A small camera head tilts between two arms. A motor holds one side; this piece carries the other side in a ball bearing, and the camera's cables pass through it. Datum: the bearing's outer face, z toward the camera.

- Bearing 6 x 10 x 3 mm, z 0 to 3. Its inner ring is 7.3 mm across and turns with the camera.
- Camera housing, aluminium: bore 5.0 mm from z 3.8 to 7.9, with a 0.3 mm chamfer at its mouth. Nothing may stand out inside.
- Cable plugs of 2.3 x 1.4 mm must pass lengthwise.
- A cap lies at z -3.1; the cables turn in the space before it.
- The head weighs 72 g; landings reach 3 g.
- It goes in from the cap's side, after the bearing.
- Yearly need: 4,000.

The load is slight, about 1 N at a landing, so the cables set the size. A plug of 2.3 x 1.4 mm measures 2.7 mm across its corners, and a bore of 3.5 mm lets it through with room to spare. The cables bend and twist over both edges of that bore whenever the head tilts, and sharp edges would wear through them. So they are rounded, by 0.3 mm at the head and 0.2 mm at the thinner nose.

Round that bore the pin steps down in the order of assembly. A head of 7.2 mm, 0.8 mm thick, rests on the bearing's inner ring only and leaves 2.3 mm before the cap for the cables to turn. The bearing's seat is 5.988 mm, which slides through the ring. A light press, at 6.004 mm, would not do: the bearing is in place before the pin, so the press, about 130 N or more, would pass through its balls, which bear only about 100 N endways. For the same reason, the press that drives the nose home stops by depth, just as the head meets the ring, and not against it. Meanwhile the camera housing is backed on its far side, so that the push stays out of the motor's bearings too. The nose is 5.024 mm, which holds it in the aluminium without a screw or adhesive. It ends at z 7.4, 0.5 mm short of the housing's inner wall, and tapers over the last 0.3 mm to find the bore.

The nose's wall is only 0.76 mm thick, so it is steel: stainless 303, which cuts cleanly. All diameters and the bore are turned in one set-up and so run true to each other.

The model, in FreeCAD:

```python
"""Idler pin."""

import FreeCAD as App
import Part
from FreeCAD import Vector

GM_FLANGE_T = 1.6
GM_BORE = 3.5
GM_HUB = 5.4
TILT_MOTOR_X = 30
CAMERA_W = 45
CAMERA_WALL = 1.5
TRUNNION_X = TILT_MOTOR_X - GM_HUB
IDLER_X = TILT_MOTOR_X - GM_FLANGE_T
IDLER_END, IDLER_SHOULDER = IDLER_X - CAMERA_W / 2 + CAMERA_WALL, IDLER_X - TRUNNION_X
IDLER_PIN = [(2.2, IDLER_END), (2.512, IDLER_END - 0.3), (2.512, IDLER_SHOULDER), (2.7, IDLER_SHOULDER), (2.994, IDLER_SHOULDER - 0.3), (2.994, 0), (3.6, 0), (3.6, -0.8)]  # press fit, sliding bearing seat, head
HEAD_ROUND, NOSE_ROUND = 0.3, 0.2  # the cables bend over the bore's edges

profile = [(GM_BORE / 2, IDLER_PIN[0][1]), *IDLER_PIN, (GM_BORE / 2, IDLER_PIN[-1][1])]
points = [Vector(x, 0, z) for x, z in profile]
part = Part.Face(Part.makePolygon(points + points[:1])).revolve(Vector(0, 0, 0), Vector(0, 0, 1), 360)

for z, radius in ((IDLER_PIN[-1][1], HEAD_ROUND), (IDLER_END, NOSE_ROUND)):
    edges = [
        e for e in part.Edges
        if isinstance(e.Curve, Part.Circle)
        and abs(e.Curve.Radius - GM_BORE / 2) < 1e-4
        and abs(e.CenterOfMass.z - z) < 1e-4
    ]
    part = part.makeFillet(radius, edges)

result = part
Part.show(result)
```
